Near the moving joints of a robot arm the cable bundle must be tied down, so that their motion doesn't pull at the plugs. The seat is a flat face with two M5 threads 24 mm apart and at least 7.5 mm deep; the bundle, 13 to 21 mm thick, runs parallel to the line through them, with its near side 14 mm from that line and its middle about 25 mm above the face. Eight places in each arm make 8,000 a year, all in dry, closed rooms or under light dust, and each must bear a tug of 50 N square to the bundle. At one of the eight, under the elbow's hood, a 15 mm bundle rises square to the face instead, with its near side also 14 mm from the line through the threads.

An angle does this with one bend: a foot under the screws and an upright that the bundle lies against. I cut it by laser from 2 mm DC01, bend it and plate it with zinc. One shape for all eight places keeps the set-ups down.

The upright is 40 mm wide and 46 mm high. Two slots, 16 × 3 mm, take a cable tie. They leave 28 mm between them, enough for the 21 mm bundle. Where the bundle rises along the upright, a tie through the slots can't go round it; there the tie goes round bundle and upright together, midway between the slots. The 50 N tug bends the upright at the lower slot, where 24 mm of width is left: 50 × 17 / 16 mm³ = 53 MPa, well below yield.

The foot is 22 mm deep with two 5.5 mm holes, 14 mm from the upright's face. That keeps an 8.5 mm screw head clear of the bend, whose inner radius is 2 mm.

The part in FreeCAD (millimetres):

```python
"""Cable bracket. Its foot stands on z = 0, with the screws on y = -14; the bundle lies against the upright's face on y = 0."""

import math
import FreeCAD as App
import Part
from FreeCAD import Vector

CLEAR = {3: 3.4, 4: 4.5, 5: 5.5, 6: 6.6, 8: 9, 10: 11, 12: 13.5, 16: 17.5, 20: 22}

BRACKET_WIDE = 40
BRACKET_FOOT = 22
BRACKET_SHEET = 2
BRACKET_HIGH = 46
BRACKET_HOLES = [(-12, -14), (12, -14)]

t = BRACKET_SHEET


def tie_slots(high):
    slots = []
    for z in (high - 36, high - 5):
        slot = Part.makeBox(16, t + 2, 3, Vector(-8, -t - 1, z - 1.5))
        corners = [e for e in slot.Edges if e.BoundBox.YLength > 1]
        slots.append(slot.makeFillet(1, corners))
    return slots


def spot(y, z):
    return Vector(-BRACKET_WIDE / 2, y, z)


def bend(r, angle):
    """A point on an arc of the bend, whose inner and outer radii are t and 2 * t."""
    a = math.radians(angle)
    return spot(-2 * t + r * math.cos(a), 2 * t + r * math.sin(a))


profile = Part.Wire([
    Part.LineSegment(spot(-BRACKET_FOOT, 0), bend(2 * t, -90)).toShape(),
    Part.Arc(bend(2 * t, -90), bend(2 * t, -45), bend(2 * t, 0)).toShape(),
    Part.LineSegment(bend(2 * t, 0), spot(0, BRACKET_HIGH)).toShape(),
    Part.LineSegment(spot(0, BRACKET_HIGH), spot(-t, BRACKET_HIGH)).toShape(),
    Part.LineSegment(spot(-t, BRACKET_HIGH), bend(t, 0)).toShape(),
    Part.Arc(bend(t, 0), bend(t, -45), bend(t, -90)).toShape(),
    Part.LineSegment(bend(t, -90), spot(-BRACKET_FOOT, t)).toShape(),
    Part.LineSegment(spot(-BRACKET_FOOT, t), spot(-BRACKET_FOOT, 0)).toShape(),
])
angle = Part.Face(profile).extrude(Vector(BRACKET_WIDE, 0, 0))

for window in tie_slots(BRACKET_HIGH):
    angle = angle.cut(window)
for x, y in BRACKET_HOLES:
    angle = angle.cut(Part.makeCylinder(CLEAR[5] / 2, t + 2, Vector(x, y, -1)))

result = angle
Part.show(result)
```
